The output shaft of a small servo carries the customer's horn: 25-tooth spline, 5.9 mm, and M3 screw. It takes 0.64 N m and 42 N sideways. Heights are from the lower bearing's seat. Bearings of 4 x 9 x 2.5 and 6 x 10 x 2.5 mm start at 0 and 11.1 mm; the upper passes over the spline, which ends at 18.2 mm. An 11-tooth pinion, module 0.4, 20°, shift +0.4, drives it at 8.2 mm centres from 5.5 to 8.5 mm; on the pinion's axis a 10.9 mm wheel turns from 8.5 to 10.3 mm. Fixed posts, 5.2 mm high and 4.6 to 5.9 mm out, stop it 90° each way, their faces 0.8 mm past the cross line; below the drive pinion, on its axis, turn an 11.1 mm wheel from 2.7 to 3.7 mm and a 4.4 mm pinion up to 5.5 mm, its teeth bevelled to 3.1 mm over the top 0.5 mm, where the driven wheel passes over them. A split sensor blade, 1.2 x 2 mm, enters from below to 1.7 mm. The maker's finest hob is module 0.3; 10,000 a year.

The horn spline is finer than the maker can hob, so the blank is metal injection moulded in 16MnCr5. The moulding also gives the stop, the sensor slot and a recess that lightens the wheel. Thirty teeth, 2.6 mm wide, are hobbed afterwards; the part is case-hardened, and the 3.996 and 5.996 mm journals are ground.

The neck is 5.1 mm, because the neighbouring wheel comes within 2.78 mm of the axis; 0.2 mm remains. Above that wheel the shaft widens to a 6.8 mm shoulder under the upper bearing.

The stop is a lug 1.6 mm wide, so its flank meets the posts at exactly 90°. It reaches 5.3 mm out and hangs 1.5 mm below the wheel, 0.3 mm above the 11.1 mm wheel, and passes the 4.4 mm pinion with 0.7 mm to spare. At 4.9 mm radius it takes 130 N, and being one with the wheel it can't bend over like a thin pin.

The sensor slot is 1.12 mm wide, so the 1.2 mm split blade springs in without play. The screw hole runs on to 14 mm deep and saves weight.

The model, in FreeCAD:

```python
"""Output gear. Z = 0 is its lower end, 0.1 above the lower bearing's seat.

The constants ending in _Z and _TOP are heights in the servo, where that seat is at 15.3.
"""

import FreeCAD as App
import Part
from FreeCAD import Vector
import math

INSIDE_R = 0.3
PRESSURE_ANGLE, BACKLASH = 20.0, 0.01  # each gear's teeth are this much thinner


class Gear:
    def __init__(self, module, teeth, shift, addendum=1.0, backlash=BACKLASH):
        self.module, self.teeth, self.shift = module, teeth, shift
        self.addendum, self.backlash = addendum, backlash


OUTPUT_WHEEL = Gear(0.4, 30, -0.4)


def tip_d(gear):
    return gear.module * (gear.teeth + 2 * gear.shift + 2 * gear.addendum)


def root_d(gear):
    return gear.module * (gear.teeth + 2 * gear.shift - 2.5)


OUTPUT_WHEEL_Z = 20.8
OUTPUT_FACE = 2.6
SPLINE_TEETH, SPLINE_D, SPLINE_ROOT, SPLINE_Z, SPLINE_TOP = 25, 5.9, 5.2, 29.6, 33.5  # 25T servo horn spline
SPLINE_LAND, SPLINE_CHAMFER, HORN_MOUTH = 0.16, 0.4, 3.5
HORN_THREAD, HORN_PITCH, HORN_THREAD_DEPTH, HORN_DRILL_DEPTH = 3.0, 0.5, 5.0, 14.0  # M3 horn screw, whose hole runs on and lightens the shaft
UPPER_BORE, LOWER_BORE, LOWER_WIDTH = 6.0, 4.0, 2.5
UPPER_Z, LOWER_Z = 26.4, 15.3
RING_PLAY = 0.004
RING_FLOAT = 0.12
HUB_D, NECK_D, SHOULDER_D, NECK_TOP = 4.85, 5.1, 6.8, 25.9  # the wheel on the pinion's axis runs in the neck, under the upper shoulder
RECESS_DS, RECESS_DEPTH = (5.4, 8.5), 1.5  # cores the wheel from below
UNDERCUT_W, UNDERCUT_DEPTH, JOURNAL_LEAD = 0.5, 0.15, 0.2  # at the foot and the end of each journal
OUTPUT_Z = LOWER_Z + 0.1
SLOT_W, SLOT_LENGTH, SLOT_DEPTH, SLOT_LEAD = 1.12, 2.8, 1.8, 0.2  # drives the potentiometer
STOP_W, STOP_H, STOP_R = 1.6, 1.5, 5.3

Z_AXIS = Vector(0, 0, 1)


def level(z):
    return Vector(0, 0, z)


def polar(r, angle, z=0):
    return Vector(r * math.cos(angle), r * math.sin(angle), z)


def half_tooth(gear, r):
    """Half the angle that an involute tooth takes at radius r."""
    pressure = math.radians(PRESSURE_ANGLE)
    at_r = math.acos(min(gear.module * gear.teeth / 2 * math.cos(pressure) / r, 1))
    thickness = gear.module * (math.pi / 2 + 2 * gear.shift * math.tan(pressure)) - gear.backlash
    return thickness / (gear.module * gear.teeth) + math.tan(pressure) - pressure - math.tan(at_r) + at_r


def curve_through(points):
    curve = Part.BSplineCurve()
    curve.interpolate(points)
    return curve.toShape()


def teeth(gear):
    """A spur gear's outline with rounded roots, and a tooth on +X."""
    root, tip = root_d(gear) / 2, tip_d(gear) / 2
    start = max(root + 0.4 * gear.module, gear.module * gear.teeth / 2 * math.cos(math.radians(PRESSURE_ANGLE)))
    flank = [polar(r, half_tooth(gear, r)) for r in (start + (tip - start) * k / 5 for k in range(6))]
    mirrored = [Vector(p.x, -p.y, 0) for p in flank]
    pitch, foot = 2 * math.pi / gear.teeth, half_tooth(gear, start)
    tooth = [
        curve_through(mirrored),
        Part.Arc(mirrored[-1], Vector(tip, 0, 0), flank[-1]).toShape(),
        curve_through(flank),
        Part.Arc(flank[0], polar(root, pitch / 2), polar(start, pitch - foot)).toShape(),
    ]
    return Part.Face(Part.Wire([edge.rotated(Vector(0, 0, 0), Z_AXIS, 360 * k / gear.teeth)
                                for k in range(gear.teeth) for edge in tooth]))


def spline_points(z):
    """The horn spline's serration, with a tooth on +X."""
    pitch, tip, root = 2 * math.pi / SPLINE_TEETH, SPLINE_LAND / SPLINE_D, SPLINE_LAND / 2 / SPLINE_ROOT
    tooth = [(SPLINE_ROOT / 2, root - pitch / 2), (SPLINE_D / 2, -tip), (SPLINE_D / 2, tip), (SPLINE_ROOT / 2, pitch / 2 - root)]
    return [polar(r, a + k * pitch, z) for k in range(SPLINE_TEETH) for r, a in tooth]


def turned(profile):
    """A half section of (radius, height) points, revolved about Z."""
    points = [Vector(r, 0, z) for r, z in profile]
    return Part.Face(Part.makePolygon(points + points[:1])).revolve(Vector(0, 0, 0), Z_AXIS, 360)


HUB_FROM, WHEEL_FROM = LOWER_Z + LOWER_WIDTH - OUTPUT_Z, OUTPUT_WHEEL_Z - OUTPUT_Z
WHEEL_TO, NECK_TO = WHEEL_FROM + OUTPUT_FACE, NECK_TOP - OUTPUT_Z
JOURNAL_FROM, SPLINE_FROM, OUTPUT_LENGTH = UPPER_Z - RING_FLOAT - OUTPUT_Z, SPLINE_Z - OUTPUT_Z, SPLINE_TOP - OUTPUT_Z
LOWER_JOURNAL_D, UPPER_JOURNAL_D = LOWER_BORE - RING_PLAY, UPPER_BORE - RING_PLAY


def horn_spline():
    r, c = SPLINE_D / 2, SPLINE_CHAMFER
    points = spline_points(SPLINE_FROM)
    spline = Part.Face(Part.makePolygon(points + points[:1])).extrude(level(OUTPUT_LENGTH - SPLINE_FROM))
    return spline.cut(turned([(r - c, OUTPUT_LENGTH), (r + c, OUTPUT_LENGTH - 2 * c), (r + c, OUTPUT_LENGTH)]))


def stop_plan():
    """The stop's outline, at the wheel's lower face."""
    y, z = STOP_W / 2, WHEEL_FROM
    x = math.sqrt(STOP_R ** 2 - y ** 2)
    sides = Part.makePolygon([Vector(x, y, z), Vector(0, y, z), Vector(0, -y, z), Vector(x, -y, z)])
    end = Part.Arc(Vector(x, -y, z), Vector(STOP_R, 0, z), Vector(x, y, z)).toShape()
    return Part.Face(Part.Wire(sides.Edges + [end]))


def recess():
    """A ring, broken by the rib that carries the stop."""
    ring = Part.makeCylinder(RECESS_DS[1] / 2, RECESS_DEPTH, level(WHEEL_FROM))
    ring = ring.cut(Part.makeCylinder(RECESS_DS[0] / 2, RECESS_DEPTH, level(WHEEL_FROM)))
    ring = ring.cut(stop_plan().extrude(level(RECESS_DEPTH)))
    corners = [e for e in ring.Edges if e.BoundBox.ZLength > RECESS_DEPTH / 2]
    return ring.makeFillet(INSIDE_R, corners)


def slot_outline(length, width, z):
    x, y = (length - width) / 2, width / 2
    return Part.Wire([
        Part.LineSegment(Vector(-x, -y, z), Vector(x, -y, z)).toShape(),
        Part.Arc(Vector(x, -y, z), Vector(length / 2, 0, z), Vector(x, y, z)).toShape(),
        Part.LineSegment(Vector(x, y, z), Vector(-x, y, z)).toShape(),
        Part.Arc(Vector(-x, y, z), Vector(-length / 2, 0, z), Vector(-x, -y, z)).toShape(),
    ])


def drive_slot():
    """The room for the potentiometer's blade, with its lead-in."""
    mouth = slot_outline(SLOT_LENGTH + 2 * SLOT_LEAD, SLOT_W + 2 * SLOT_LEAD, 0)
    inner = slot_outline(SLOT_LENGTH, SLOT_W, SLOT_LEAD)
    lead = Part.makeLoft([mouth, inner], True, True)
    return lead.fuse(Part.Face(inner).extrude(level(SLOT_DEPTH - SLOT_LEAD)))


def make_output_gear():
    low, high, c, w, cut = LOWER_JOURNAL_D / 2, UPPER_JOURNAL_D / 2, JOURNAL_LEAD, UNDERCUT_W, UNDERCUT_DEPTH
    # Journal of the 618/4 bearing, hub, neck, and shoulder and journal of the MR106 bearing
    gear = turned([(0, 0), (low - c, 0), (low, c), (low, HUB_FROM - w), (low - cut, HUB_FROM - w), (low - cut, HUB_FROM),
                   (HUB_D / 2, HUB_FROM), (HUB_D / 2, WHEEL_TO), (NECK_D / 2, WHEEL_TO), (NECK_D / 2, NECK_TO), (SHOULDER_D / 2, NECK_TO),
                   (SHOULDER_D / 2, JOURNAL_FROM), (high - cut, JOURNAL_FROM), (high - cut, JOURNAL_FROM + w), (high, JOURNAL_FROM + w),
                   (high, SPLINE_FROM - 2 * c), (SPLINE_D / 2 + RING_PLAY, SPLINE_FROM), (0, SPLINE_FROM)])
    wheel = teeth(OUTPUT_WHEEL).translated(level(WHEEL_FROM)).extrude(level(OUTPUT_FACE))
    gear = gear.fuse(wheel).removeSplitter()
    gear = gear.cut(recess())
    gear = gear.fuse(stop_plan().extrude(level(-STOP_H))).removeSplitter()
    gear = gear.fuse(horn_spline()).removeSplitter()
    # M3 hole for the horn screw
    top, down = level(OUTPUT_LENGTH), Vector(0, 0, -1)
    mouth_depth = (HORN_MOUTH - HORN_THREAD) / 2
    gear = gear.cut(Part.makeCylinder(HORN_THREAD / 2, HORN_THREAD_DEPTH, top, down))
    gear = gear.cut(Part.makeCone(HORN_MOUTH / 2, HORN_THREAD / 2, mouth_depth, top, down))
    gear = gear.cut(Part.makeCylinder((HORN_THREAD - HORN_PITCH) / 2, HORN_DRILL_DEPTH, top, down))
    return gear.cut(drive_slot()).removeSplitter()


result = make_output_gear()
Part.show(result)
```
